In each pole of a 20 A breaker, a flexible copper braid brings current from the moving contact to one foot of the overload bimetal. A small terminal joins them and fixes that foot to the moulded case. All positions are from the centre of its fixing screw.
- Screw: 2.9 mm, head 5.5 mm, into the case floor.
- Bimetal foot: 11 mm wide, centred on the screw's line, brazed on top from 3.5 to 8.5 mm behind the screw.
- Braid: 8 AWG, welded on top 6 mm in front of the screw and 2.6 mm to the outer side.
- The bimetal's other foot rests on a strap whose top is 2 mm above the floor; both feet must be level. That strap starts 7.9 mm to the inner side and must not touch.
- On the outer side the flat floor ends at 5.8 mm.
- 14 kA faults. 9,000 a year.

Three things have to sit in a row on one small conductor: a brazed foot, a screw head and a welded braid. A flat rectangle of copper ETP, 11 x 17.5 mm, has room for all three, and a compound die cuts outline and hole in one stroke, which suits 9,000 a year.

The thickness is 2 mm so that both bimetal feet stand level; a step would twist the bimetal when it is screwed down and upset its trip setting.

The 11 mm width matches the foot. It stays 0.3 mm inside the flat floor on the outer side and 2.4 mm from the neighbouring strap, so no current can bypass the bimetal. Beside the 3.2 mm screw hole, (11 - 3.2) x 2 = 15.6 mm² remains, and 20 A through it is only 1.3 A/mm².

The plate runs 2 mm past the braid's centre to support the weld. Its corners are rounded to 1 mm.

The model, in build123d:

```python
"""Shunt plate. The fixing screw is at (0, -36); x points to the inner side, y to the front, z up from the case floor."""

from build123d import *

ADD = Mode.ADD
CUT = Mode.SUBTRACT
DRAFT = 1
STRAP_T = 2
LOAD_SCREW = -36
SHUNT_END = (-9.3, -30)  # the braid; this x is from the pole's middle, 6.7 to the inner side of the screw, so -2.6 on the plate
BIMETAL_Y = -47.5
LEG_W = 11


def drafted(sketch, z0, z1, mode=ADD, draft=DRAFT):
    """The sketch at z0, narrowing toward z1."""
    for face in sketch.faces():
        face = face if face.normal_at().Z > 0 else -face
        solid = extrude(face, abs(z1 - z0), taper=draft, mode=Mode.PRIVATE)
        add(Pos(Z=z0) * (solid if z1 > z0 else solid.mirror(Plane.XY)), mode=mode)


def block(x0, x1, y0, y1, z0, z1, mode=ADD, r=0, draft=DRAFT):
    with BuildSketch() as plan, Locations(((x0 + x1) / 2, (y0 + y1) / 2)):
        Rectangle(abs(x1 - x0), abs(y1 - y0))
        if r:
            fillet(plan.vertices(), r)
    drafted(plan.sketch, z0, z1, mode, draft)


def rod(points, d, lo, hi, mode=ADD, plane=Plane.XY):
    with BuildSketch(plane.offset(lo)) as plan, Locations(*points):
        Circle(d / 2)
    extrude(plan.sketch, hi - lo, dir=plane.z_dir, mode=mode)


def holes(points, d, plane=Plane.XY):
    rod(points, d, -500, 500, CUT, plane)


def slab(x0, x1, y0, y1, z0, z1, mode=ADD, r=0):
    block(x0, x1, y0, y1, z0, z1, mode, r, draft=0)


with BuildPart() as p:
    slab(-LEG_W / 2, LEG_W / 2, BIMETAL_Y + 2, SHUNT_END[1] + 2, 0, STRAP_T, r=1)
    holes([(0, LOAD_SCREW)], 3.2)

result = p.part
```
